A gripper's air cylinder needs a lower end that also seats on the robot's wrist. Datum: wrist face, z = 0, and the axis; angles from jaw 1; R is radius in mm.
- Wrist: spigot 40 × 2.5 mm; M8 bolts at R63, 60°, 180°, 300°; 6 mm dowels at R55, 120° and 240°.
- Cylinder body: face at z = 16.5, bore 105, outside 140 with flats at R63 under the jaws; M6 threads at R62, 30° then every 60°; 6 mm dowel at R61.5, 165°, 8 mm proud.
- Piston: its rim stops at z = 21.5. A 64 mm hub hangs 12 mm below that, and a 17.5 mm bolt head reaches down to z = 6.5.
- Air comes down at R57.3, 285°, and must get under the piston. A second passage at 315° needs an optional outlet below.
- Two 6.4 mm switches pass through at R61, 60°, 21 apart, into 6.5 mm slots in the body. Their 2.4 mm leads come out at the rim, above the wrist face.
- 7 bar, coolant mist; 300 a year.

Seven bar on a 105 mm bore pushes with 6,060 N, about 1,010 N on each of six M6 screws. The cap is 6061-T6, turned from bar, milled, drilled and anodised.

A 5 mm spigot centres it in the bore, carries the O-ring and is the piston's lower stop. Inside, a dish 12.5 mm deep clears the hub by 0.5 mm, and a 22 mm pocket does the same for the bolt head. That leaves 3 mm of floor above the wrist recess.

The dish's wall leans 30 degrees, so the 3.5 mm air drilling, slanted by the same angle, starts square to it and does not wander. It meets the passage at 285°. Both passages run on to M5 threads in the wrist face, for plugs or bottom air. At the joint each has a seat 1.15 mm deep, which squeezes a 1.5 mm O-ring by 23%. The switch slots are 6.8 mm wide against the body's 6.5, so that a cap up to 0.25 mm off still lets a switch through. That leaves a step of 0.15 mm at the body, and the 0.5 mm chamfer on the switch's end rides over it.

The part in CadQuery (millimetres):

```python
"""Base cap. Closes the bore; z = 0 is the mounting face."""

from math import cos, radians, sin, tan
import cadquery as cq

JAW_ANGLES, NOTCH_ANGLES = (0, 120, 240), (60, 180, 300)
SWITCH_SIDE, PORT_SIDE = 60, 300
CAP_H = 16.5
BARREL_D, BARREL_FLAT = 140, 63
LOBE_FLAT = 70.5
MOUNT_R, MOUNT_D = 63, 9.5  # three M8 bolts to the robot's wrist
LEAD_IN = 0.5
THREADS = {"M3": (3, 0.5, 2.5), "M5": (5, 0.8, 4.2), "M6": (6, 1, 5), "M8": (8, 1.25, 6.8), "M10": (10, 1.5, 8.5),
           "G1/8": (9.728, 0.907, 8.8), "G1/4": (13.157, 1.337, 11.8)}
CLEARANCE = {"M5": 5.5, "M6": 6.6, "M8": 9, "M10": 10.5}
BORE_D = 105
PORT_SPREAD = 15
OPEN_PORT, CLOSE_PORT = PORT_SIDE - PORT_SPREAD, PORT_SIDE + PORT_SPREAD
PASSAGE_R = 57.3
SLOT_R = 61
SLOT_OFFSET = 10.5
SLOT_NECK = 4.8
SLOT_MOUTH = 7
SLOT_STEP_R = 65
CAP_SLOT_D = 6.8  # wider than the body's 6.5, so that a slight offset at the joint does not stop a switch
SPIGOT_H, SPIGOT_PLAY = 5, 0.06
CAP_GROOVE_D = 101.9
CAP_GROOVE_W = 2.65
CAP_GROOVE_LAND = 1.2
DISH_D, DISH_DEPTH, DISH_SLOPE = 90, 12.5, 30
BOLT_ROOM_D, BOLT_ROOM_Z = 22, 6
FEED_D, FEED_DEPTH = 3.5, 3.5  # slanted drilling from the dish to the opening passage
RING_SEAT_D = 7.5
RING_SEAT_DEPTH = 1.15
BOTTOM_THREAD = 6.5
CAP_SCREW_R = 62
CAP_CBORE_D = 11
CAP_CBORE_DEPTH = 6.5
CAP_SCREW_ANGLES = tuple(range(30, 360, 60))
PILOT_D, PILOT_DEPTH = 40, 3  # H7 recess for the wrist adapter's spigot
WRIST_DOWEL_R, WRIST_DOWEL_ANGLES, WRIST_DOWEL_DEPTH = 55, (120, 240), 8  # H7, for ISO 2338 pins
CAP_DOWEL_R, CAP_DOWEL_ANGLE = 61.5, 165  # clocks the cap to the body, in one position only
PISTON_Z = CAP_H + SPIGOT_H
DOWEL_D = 6
DOWEL_SLIP_D = 6.03


def polar(r, angle):
    a = radians(angle)
    return r * cos(a), r * sin(a)


def circle_of(r, angles):
    return [polar(r, a) for a in angles]


def turned(points):
    """Half a section, (radius, z), revolved about Z."""
    return cq.Workplane("XZ").polyline(points).close().revolve(360, (0, 0, 0), (0, 1, 0))


def reamed(d, depth, size=LEAD_IN):
    """A hole upwards from z = 0, with a lead-in."""
    return turned([(0, 0), (d / 2 + size, 0), (d / 2, size), (d / 2, depth), (0, depth)])


def trefoil(d, flat, first, height):
    """A round bar with three flats, the first of them facing that angle."""
    flats = cq.Workplane("XY").polygon(3, 4 * flat).extrude(height).rotate((0, 0, 0), (0, 0, 1), first + 180)
    return cq.Workplane("XY").circle(d / 2).extrude(height).intersect(flats)


def switch_slots(d, height):
    def pair(r):
        return [(r, s * SLOT_OFFSET) for s in (-1, 1)]

    return (
        cq.Workplane("XY")
        .pushPoints(pair(SLOT_R)).circle(d / 2).extrude(height)
        .pushPoints(pair((SLOT_R + SLOT_STEP_R) / 2)).rect(SLOT_STEP_R - SLOT_R, SLOT_NECK).extrude(height)
        .pushPoints(pair((SLOT_STEP_R + LOBE_FLAT) / 2)).rect(LOBE_FLAT - SLOT_STEP_R, SLOT_MOUTH).extrude(height)
        .rotate((0, 0, 0), (0, 0, 1), SWITCH_SIDE)
    )


CAP_DOWEL = polar(CAP_DOWEL_R, CAP_DOWEL_ANGLE)
DISH_FLOOR_D = DISH_D - 2 * DISH_DEPTH * tan(radians(DISH_SLOPE))
FEED_R, FEED_Z = DISH_D / 2 - FEED_DEPTH * tan(radians(DISH_SLOPE)), PISTON_Z - FEED_DEPTH
FEED_L = (PASSAGE_R - FEED_R) / cos(radians(DISH_SLOPE))
FEED_WAY = (*polar(cos(radians(DISH_SLOPE)), OPEN_PORT), -sin(radians(DISH_SLOPE)))
PASSAGES = circle_of(PASSAGE_R, (OPEN_PORT, CLOSE_PORT))

bottom = cq.Workplane("XY")
top = cq.Workplane("XY", origin=(0, 0, CAP_H))

cap = trefoil(BARREL_D, BARREL_FLAT, JAW_ANGLES[0], CAP_H)

# Spigot with its O-ring groove, dish and room for the piston bolt
spigot, groove = (BORE_D - SPIGOT_PLAY) / 2, CAP_H + CAP_GROOVE_LAND
cap = cap.union(turned([
    (0, CAP_H), (spigot, CAP_H), (spigot, groove), (CAP_GROOVE_D / 2, groove), (CAP_GROOVE_D / 2, groove + CAP_GROOVE_W),
    (spigot, groove + CAP_GROOVE_W), (spigot, PISTON_Z - LEAD_IN), (spigot - LEAD_IN, PISTON_Z), (0, PISTON_Z),
]))
dish_floor = PISTON_Z - DISH_DEPTH
cap = cap.cut(turned([
    (0, BOLT_ROOM_Z), (BOLT_ROOM_D / 2, BOLT_ROOM_Z), (BOLT_ROOM_D / 2, dish_floor),
    (DISH_FLOOR_D / 2, dish_floor), (DISH_D / 2, PISTON_Z), (0, PISTON_Z),
]))
cap = cap.copyWorkplane(top).pushPoints(circle_of(MOUNT_R, NOTCH_ANGLES)).hole(MOUNT_D)
cap = cap.cut(switch_slots(CAP_SLOT_D, CAP_H))

# The clocking dowel's hole is reamed together with those for the wrist
cap = cap.copyWorkplane(top).pushPoints([CAP_DOWEL]).cskHole(DOWEL_SLIP_D, DOWEL_SLIP_D + 2 * LEAD_IN, 90)

# Mounting face, screws and bottom ports
cap = cap.cut(reamed(PILOT_D, PILOT_DEPTH))
for x, y in circle_of(WRIST_DOWEL_R, WRIST_DOWEL_ANGLES):
    cap = cap.cut(reamed(DOWEL_D, WRIST_DOWEL_DEPTH).translate((x, y, 0)))
screws = circle_of(CAP_SCREW_R, CAP_SCREW_ANGLES)
cap = (
    cap.copyWorkplane(bottom)
    .pushPoints(screws).circle(CAP_CBORE_D / 2).cutBlind(CAP_CBORE_DEPTH)
    .pushPoints(screws).circle(CLEARANCE["M6"] / 2).cutBlind(CAP_H)
    .pushPoints(PASSAGES).circle(THREADS["M5"][0] / 2).cutBlind(BOTTOM_THREAD)
    .pushPoints(PASSAGES).circle(THREADS["M5"][2] / 2).cutBlind(CAP_H)
)
cap = cap.copyWorkplane(top).pushPoints(PASSAGES).hole(RING_SEAT_D, RING_SEAT_DEPTH)
feed = (
    cq.Workplane(cq.Plane(origin=(*polar(FEED_R, OPEN_PORT), FEED_Z), normal=FEED_WAY))
    .workplane(offset=-1)
    .circle(FEED_D / 2)
    .extrude(FEED_L + 1)
)
cap = cap.cut(feed)

result = cap
```
